Fitted to the 1 mm knurled shaft of a small motor, this pinion starts a servo's gear train. It meshes at 5.1 mm centres with a 26-tooth wheel of module 0.3 and shift -0.6, 0.7 mm thick, for a 3.25 : 1 reduction. The wheel's lower face is 1.4 mm above the motor's 4 mm front boss, and the shaft ends 2.6 mm above that boss. Motor and pinion go in together through a 4 mm hole. It runs greased at up to 16,000 rpm, and the motor stalls at 4.8 mN m. We build 30,000 a year.

The load is small: 4.8 mN m at a 1.13 mm base radius is 4.3 N on the teeth. Free-cutting brass C360 carries that, and it turns, drills and hobs easily at this size.

Eight teeth with a shift of +0.6 fit the wheel at these centres. They measure 3.26 mm over the tips, so the pinion passes through the 4 mm hole already mounted on the motor.

It is 2 mm long although the wheel needs only 0.7. The rest gives the press fit its grip and covers scatter in the motor's height, and 0.6 mm stays free above the boss. The bore is 0.95 mm for the 1 mm knurled shaft, with about 0.5 mm of metal left under the tooth roots. A chamfer at the motor's end starts it straight, and the tips are chamfered at the other end so that they slide into mesh.

CAD program (CadQuery, mm):

```python
"""Motor pinion, from its motor end at z = 0, which stands 0.6 mm above the motor's boss."""

from math import acos, cos, pi, radians, sin, tan
import cadquery as cq

MODULE, TEETH, SHIFT, TIP_D = 0.3, 8, 0.6, 3.26
THINNED = 0.01  # a mesh's backlash is what both its gears are thinned by
PRESSURE_ANGLE = 20
TOOTH_CHAMFER = 0.2
BORE_CHAMFER = 0.15
MOTOR_PINION_BORE_D = 0.95
MOTOR_PINION_LENGTH = 2


def polar(r, angle):
    return r * cos(angle), r * sin(angle)


def gear_outline(outside_d):
    """Involute teeth, the first on +X."""
    angle, pitch = radians(PRESSURE_ANGLE), 2 * pi / TEETH
    base, tip = MODULE * TEETH / 2 * cos(angle), outside_d / 2
    root = MODULE * (TEETH - 2.5 + 2 * SHIFT) / 2
    thickness = MODULE * (pi / 2 + 2 * SHIFT * tan(angle)) - THINNED

    def half(r):
        roll = acos(min(base / r, 1))
        return thickness / (MODULE * TEETH) + tan(angle) - angle - tan(roll) + roll

    radii = [base + (tip - base) * (k / 4) ** 1.5 for k in range(5)]
    outline = cq.Workplane("XY").moveTo(*polar(root, -half(base)))
    for at in (k * pitch for k in range(TEETH)):
        outline = (
            outline.lineTo(*polar(base, at - half(base)))
            .spline([polar(r, at - half(r)) for r in radii[1:]], includeCurrent=True)
            .threePointArc(polar(tip, at), polar(tip, at + half(tip)))
            .spline([polar(r, at + half(r)) for r in radii[-2::-1]], includeCurrent=True)
            .lineTo(*polar(root, at + half(base)))
            .threePointArc(polar(root, at + pitch / 2), polar(root, at + pitch - half(base)))
        )
    return outline.close()


c = TOOTH_CHAMFER
bore, tip, length = MOTOR_PINION_BORE_D / 2, TIP_D / 2, MOTOR_PINION_LENGTH
blank = (
    cq.Workplane("XZ")
    .polyline([(bore + BORE_CHAMFER, 0), (tip, 0), (tip, length - c), (tip - c, length), (bore, length), (bore, BORE_CHAMFER)])
    .close()
    .revolve(360, (0, 0, 0), (0, 1, 0))
)
teeth = gear_outline(TIP_D + 0.02).extrude(length)

result = blank.intersect(teeth)
```
